A tapered flanged bushing locks a sprocket hub to a keyed shaft. This is its body; 3,000 are needed a year. Datum: the hub's front face, on the shaft axis.

- Shaft 28.575 mm, up to 0.013 mm under; 1/4 in square key, its top 17.1 mm from the axis.
- Hub seat 31.75 mm long behind the datum, narrowing rearwards 1 in 16 on diameter; its taper line reaches 55.56 mm at 3.2 mm in front.
- Three 1/4-20 screws at 120 degrees on 68.26 mm, 9.6 kN each. Hub holes are tapped, or clear and screwed from behind with a 16 mm socket.
- The same screws push the body off tapped hubs.
- A 1/4-20 × 3/8 in set screw presses radially on the key, reached from in front of the hub and sunk below the surface.
- Torque 565 N·m; friction 0.12, dry.
- Room: 90 mm diameter, 52 mm long.
- Dry indoor use.

The body must slide onto the shaft, then shrink onto it under screw pull. One 2 mm slit through the full length allows that. It lies opposite the keyway, whose thinner wall bends as the hinge.

If the key carries all 565 N·m, the keyway's flank sees about 270 MPa. Mild steel would yield, so I use C45, turned from bar with taper and bore in one chucking. The keyway is broached, 0.25 mm clear above the key. The bore is held to 28.575 mm, +0.03/0, so that it slides onto the largest shaft and still closes on the smallest.

The shoulder sits at the 55.56 mm diameter, 3.2 mm off the hub, with an R 1.5 fillet inside that gap. The 34.9 mm barrel ends flush with the hub's back, out of the socket's way.

Three plain and three tapped holes alternate in the 11.1 mm flange: they suit both kinds of hub, and the threads jack a tapped hub off. The set screw's hole enters from the rim, tapped for its inner 11 mm. Black oxide hardly changes the fits.

The model, in FreeCAD:

```python
"""Body. Flange's front face on z = 0, barrel toward -z, keyway toward +x, slit toward -x.

The brief's datum, the hub's front face, is at z = -14.29.
"""

import math

import FreeCAD as App
import Part
from FreeCAD import Vector

INCH = 25.4
FLANGE_D = (3 + 3 / 16) * INCH
FLANGE_T = 7 / 16 * INCH
LENGTH = (1 + 13 / 16) * INCH
BARREL_L = LENGTH - FLANGE_T  # ends flush with a 1-1/4 in hub that stands 1/8 in off the flange
BARREL_D = (2 + 3 / 16) * INCH  # at the flange
TAPER = 1 / 16  # on the diameter
TIP_D = BARREL_D - BARREL_L * TAPER
RIM_CHAMFER = 0.6
TIP_CHAMFER = 0.5  # outside and inside
ROOT_R = 1.5  # fillet that takes the cap screws' pull, within the gap between flange and hub
SLIT_W = 2
SLIT_CHAMFER = 0.5  # on the flange face
BORE_D = (1 + 1 / 8) * INCH
BORE_CHAMFER = 1.5
KEY_W = INCH / 4
KEY_TOP = math.sqrt(BORE_D**2 - KEY_W**2) / 2 + KEY_W / 2  # from the axis
KEYWAY_W = KEY_W + 0.05  # slides over the key
KEY_FLOOR = KEY_TOP + 0.25  # clear of the key, so that the bore closes on the shaft
BOLT_CIRCLE = (2 + 11 / 16) * INCH
BOLTS = 3
BOLT_D = INCH / 4
PLAIN_D = 7.1
SINK_D = 8
BACK_SINK_D = 7.5  # leads in the screws that come through the hub
TAPPED_ANGLE = 30  # from the keyway
PLAIN_ANGLE = TAPPED_ANGLE + 180 / BOLTS
SET_D = INCH / 4
SET_Z = -FLANGE_T / 2
SET_THREAD_L = 11  # tapped length above the keyway
SET_WALL = FLANGE_D / 2 - KEY_FLOOR
SET_RELIEF_L = SET_WALL - SET_THREAD_L  # drilled clear and countersunk like a plain hole

X = Vector(1, 0, 0)
Z = Vector(0, 0, 1)

tip = Vector(TIP_D / 2, 0, -LENGTH)
root = Vector(BARREL_D / 2, 0, -FLANGE_T)
slant = (root - tip).normalize()
section = Part.makePolygon([
    Vector(BORE_D / 2 + BORE_CHAMFER, 0, 0),
    Vector(BORE_D / 2, 0, -BORE_CHAMFER),
    Vector(BORE_D / 2, 0, -LENGTH + TIP_CHAMFER),
    Vector(BORE_D / 2 + TIP_CHAMFER, 0, -LENGTH),
    tip - X * TIP_CHAMFER,
    tip + slant * TIP_CHAMFER,
    root,
    Vector(FLANGE_D / 2 - RIM_CHAMFER, 0, -FLANGE_T),
    Vector(FLANGE_D / 2, 0, -FLANGE_T + RIM_CHAMFER),
    Vector(FLANGE_D / 2, 0, -RIM_CHAMFER),
    Vector(FLANGE_D / 2 - RIM_CHAMFER, 0, 0),
    Vector(BORE_D / 2 + BORE_CHAMFER, 0, 0),
])
body = Part.Face(section).revolve(Vector(0, 0, 0), Z, 360)
root_edges = [
    e for e in body.Edges
    if isinstance(e.Curve, Part.Circle) and abs(e.Curve.Radius - BARREL_D / 2) < 1e-4
]
body = body.makeFillet(ROOT_R, root_edges)

# Tapped and plain holes in turn, to draw the hub on and to jack it off; screws enter from either side
for d, angle in ((BOLT_D, TAPPED_ANGLE), (PLAIN_D, PLAIN_ANGLE)):
    for i in range(BOLTS):
        a = math.radians(angle + i * 360 / BOLTS)
        front = Vector(BOLT_CIRCLE / 2 * math.cos(a), BOLT_CIRCLE / 2 * math.sin(a), 0)
        back = front - Z * FLANGE_T
        body = body.cut(Part.makeCylinder(d / 2, FLANGE_T, back, Z))
        body = body.cut(Part.makeCone(SINK_D / 2, 0, SINK_D / 2, front, -Z))
        body = body.cut(Part.makeCone(BACK_SINK_D / 2, 0, BACK_SINK_D / 2, back, Z))

# Keyway, and the slit opposite it with its chamfers
body = body.cut(Part.makeBox(KEY_FLOOR, KEYWAY_W, LENGTH, Vector(0, -KEYWAY_W / 2, -LENGTH)))
body = body.cut(Part.makeBox(FLANGE_D, SLIT_W, LENGTH, Vector(-FLANGE_D, -SLIT_W / 2, -LENGTH)))
r = SLIT_W / 2 + SLIT_CHAMFER
diamond = Part.makePolygon([
    Vector(0, r, 0), Vector(0, 0, r), Vector(0, -r, 0), Vector(0, 0, -r), Vector(0, r, 0)
])
body = body.cut(Part.Face(diamond).extrude(X * -FLANGE_D))

# Set screw hole, from the rim into the keyway
over = 1  # the relief and its countersink start outside the rim
relief_end = Vector(FLANGE_D / 2 - SET_RELIEF_L, 0, SET_Z)
body = body.cut(Part.makeCylinder(PLAIN_D / 2, SET_RELIEF_L + over, relief_end, X))
sink_r = SINK_D / 2 + over
body = body.cut(Part.makeCone(sink_r, 0, sink_r, Vector(FLANGE_D / 2 + over, 0, SET_Z), -X))
body = body.cut(Part.makeCylinder(SET_D / 2, SET_WALL, Vector(KEY_FLOOR, 0, SET_Z), X))

result = body
Part.show(result)
```
